The side of an equipment cabinet must lift off by hand while the equipment runs. It carries no frame load. Datum: centre of the side opening; depths go inward from the cabinet's outer face.

- Uprights at 232.5 mm to each side, faces flush with the panel.
- Below: a floor ledge at height -281.5, 463 mm long, from the outer face to depth 9.5. The panel stands on it and must not slide off outward.
- Above: a roof ledge at height +281.5, under which the panel tips in.
- Stops at depth 17.5 near the top; the panel should pass flush by 1.5 mm before it meets them.
- Two latches, 187.5 mm to each side at height 186: body 56 × 27 mm behind a 62 × 32 mm rim. Each shoots an 18 × 6 mm tongue sideways at depths 5.1 to 11.1.
- An earth strap from the frame, which pushes by hand onto a tab on an M6 stud inside the panel, 110 mm toward the cabinet's front at height 245.

Make 6,000 a year, painted, for dry rooms.

The panel is a shallow tray of 1.21 mm DC01, 463 × 561.5 mm. That leaves 1 mm beside each upright and 1.5 mm under the roof's ledge, so painted edges don't rub.

Its lower wall is 11.6 mm deep and ends in an 8 mm lip turned down behind the floor's ledge, with 0.9 mm of play. The panel tips about this edge and then lifts off, with no fastener below. The other three walls are 16 mm deep, 1.5 mm short of the stops, with 8 mm lips turned in for stiffness. The top lip stops short of the corners to let the brake punch in.

Latch openings are 56.6 × 27.6 mm, 0.3 mm larger all round for paint. A 20 × 6.6 mm hole in each side wall passes the tongue.

It is turret punched, folded and powder coated. The program draws the sheet alone, without its earth point: an M6 × 12 stud must be welded on inside, 110 mm toward the cabinet's front at height 245, and masked before painting. Without it, a loose live wire could make the whole side live. Its corners stay unwelded, which saves time on a part that carries only itself. Small 4 mm holes hang it in the paint line.

The part in FreeCAD (millimetres):

```python
"""Side panel."""

import FreeCAD as App
import Part
from FreeCAD import Vector
import math

T = 1.21
BEND = 2 * T
SEAM = 0.3
PUNCH_ROOM = 14  # lips that are bent first stop short of the corners, to let the punch in
HEIGHT = 639
SKIRT = 38
TOP = HEIGHT / 2
OPENING = TOP - SKIRT
SIDE_LEDGE = 9.5
SLOT_IN = 4.8
HANG_D, HANG_Z = 4, 255  # holes to hang the pieces by in the paint line
PANEL_W, PANEL_D, PANEL_GAP, PANEL_HOLES = 463, 16, 1.5, (-171, 0, 171)
PANEL_LIP = 8  # as wide as the punch allows
PANEL_HOOK = 8
HOOK_PLAY = 0.9
LATCH_X = 187.5
LATCH_Z = 186
CASE = (56, 27)
CASE_PLAY = 0.3
TONGUE_W = 18
TONGUE_T = 6
TONGUE_PLAY = 0.3


def fold(x, y, dx, dy, length):
    """Sheet folded square, its outer corner at x, y and its legs running dx and dy from there."""
    i, j = (1 if d > 0 else -1 for d in (dx, dy))
    z = -length / 2

    def bend_middle(radius):
        reach = BEND - radius * math.sqrt(0.5)
        return Vector(x + i * reach, y + j * reach, z)

    a = Vector(x + dx, y, z)
    b = Vector(x + i * BEND, y, z)
    c = Vector(x, y + j * BEND, z)
    d = Vector(x, y + dy, z)
    e = Vector(x + i * T, y + dy, z)
    f = Vector(x + i * T, y + j * BEND, z)
    g = Vector(x + i * BEND, y + j * T, z)
    h = Vector(x + dx, y + j * T, z)
    curves = [
        Part.LineSegment(a, b),
        Part.Arc(b, bend_middle(BEND), c),
        Part.LineSegment(c, d),
        Part.LineSegment(d, e),
        Part.LineSegment(e, f),
        Part.Arc(f, bend_middle(T), g),
        Part.LineSegment(g, h),
        Part.LineSegment(h, a),
    ]
    profile = Part.Wire([curve.toShape() for curve in curves])
    return Part.Face(profile).extrude(Vector(0, 0, length))


def edge(x, y, out_x, out_y):
    """The plane across an edge of a tray: x outward, y up its wall."""
    rotation = App.Rotation(Vector(out_x, out_y, 0), Vector(0, 0, 1), Vector(out_y, -out_x, 0), "XYZ")
    return App.Placement(Vector(x, y, 0), rotation)


def wall(plane, length, height, reach, lip, lip_length):
    """A wall folded up from a tray; its flat reaches on to close the corners. A lip folds in, or out if negative."""
    flat_top = height - BEND
    flat = Part.makeBox(T, flat_top - BEND, reach, Vector(-T, BEND, -reach / 2))
    if lip > 0:
        rim = fold(0, height, -lip, BEND - height, lip_length)
    else:
        rim = fold(-T, height, T - lip, BEND - height, lip_length)
    shape = fold(0, 0, -2 * BEND, flat_top, length).fuse(flat).fuse(rim).removeSplitter()
    shape.Placement = plane
    return shape


top, inside = OPENING - PANEL_GAP, PANEL_W - 2 * (T + SEAM)
middle, height = -PANEL_GAP / 2, OPENING + top

panel = Part.makeBox(
    PANEL_W - 2 * BEND,
    height - 2 * BEND,
    T,
    Vector(-PANEL_W / 2 + BEND, -OPENING + BEND, 0),
)
for s in (1, -1):
    panel = panel.fuse(
        wall(edge(s * PANEL_W / 2, middle, s, 0), height - 2 * BEND, PANEL_D, height, PANEL_LIP, height - 2 * BEND)
    )
panel = panel.fuse(
    wall(edge(0, top, 0, 1), PANEL_W - 2 * BEND, PANEL_D, inside, PANEL_LIP, PANEL_W - 2 * (PANEL_D + PUNCH_ROOM))
)
panel = panel.fuse(
    wall(edge(0, -OPENING, 0, -1), PANEL_W - 2 * BEND, SIDE_LEDGE + HOOK_PLAY + T, inside, -PANEL_HOOK, inside)
)
panel = panel.removeSplitter()

case_w, case_h = (size + 2 * CASE_PLAY for size in CASE)
latch_cases = [
    Part.makeBox(case_w, case_h, T, Vector(x - case_w / 2, LATCH_Z - case_h / 2, 0))
    for x in (LATCH_X, -LATCH_X)
]
side_openings = Part.makeBox(
    PANEL_W,
    TONGUE_W + 2,
    TONGUE_T + 2 * TONGUE_PLAY,
    Vector(-PANEL_W / 2, LATCH_Z - (TONGUE_W + 2) / 2, SLOT_IN),
)
hang_holes = [
    Part.makeCylinder(HANG_D / 2, PANEL_W, Vector(-PANEL_W / 2, y, PANEL_D / 2), Vector(1, 0, 0))
    for y in (HANG_Z, -HANG_Z)
]
top_holes = [
    Part.makeCylinder(HANG_D / 2, T, Vector(x, top, PANEL_D / 2), Vector(0, -1, 0))
    for x in PANEL_HOLES
]

result = panel.cut(latch_cases + [side_openings] + hang_holes + top_holes).removeSplitter()
Part.show(result)
```
